This gasket keeps the oil in where the front cover of a small worm gearbox meets its cast housing. All sizes are from the output shaft's axis.

- Housing: flat machined face, 123 mm across, with a 90 mm bore.
- Cover: 121 mm across, with an 89.93 mm spigot that enters the bore.
- Screws: four M6 on a 106 mm circle, at 45° to the vertical.

The cover also backs a taper roller bearing. Shims set that bearing's end play to 0.03 mm with the gasket clamped, so the joint must not go on settling afterwards.

The polyglycol oil is warm and stands about 37 mm above the axis. The housing is vented, so there is no pressure. The cover may come off for repair, and a new gasket must then drop straight on. We need 3,000 a year.

The joint must hold unpressurised oil and keep its thickness. That calls for a thin, firm sheet: oil-proof card, 0.5 mm thick, which clamps to about 0.42 mm. A thick, soft gasket could settle by more than 0.03 mm, which would draw the cover inwards and use up the bearing's end play.

The ring is 121 mm outside, flush with the cover. Its 90.5 mm bore slips over the 89.93 mm spigot, so the spigot centres it during assembly and the card stays out of the fit between spigot and housing.

Four 6.6 mm holes on the 106 mm circle clear the M6 screws. They leave 4.4 mm of card towards the bore and 4.2 mm towards the outside, enough to seal on both sides of each screw and to survive handling.

A steel-rule die cuts outline, bore and holes in one stroke, so they stay true to each other.

The part in CadQuery (millimetres):

```python
"""Cover gasket."""

import cadquery as cq

CLEAR = {3: 3.4, 4: 4.5, 6: 6.6}
COVER_BORE = 90
COVER_PCD = 106
GASKET_T = 0.5
COVER_D = 121

outside = COVER_D
spigot = COVER_BORE
circle = COVER_PCD

gasket = (
    cq.Workplane("XY")
    .circle(outside / 2)
    .circle((spigot + 0.5) / 2)
    .extrude(GASKET_T)
    .faces(">Z")
    .workplane(origin=(0, 0, GASKET_T))
    .polarArray(circle / 2, 45, 360, 4)
    .hole(CLEAR[6])
)

result = gasket
```
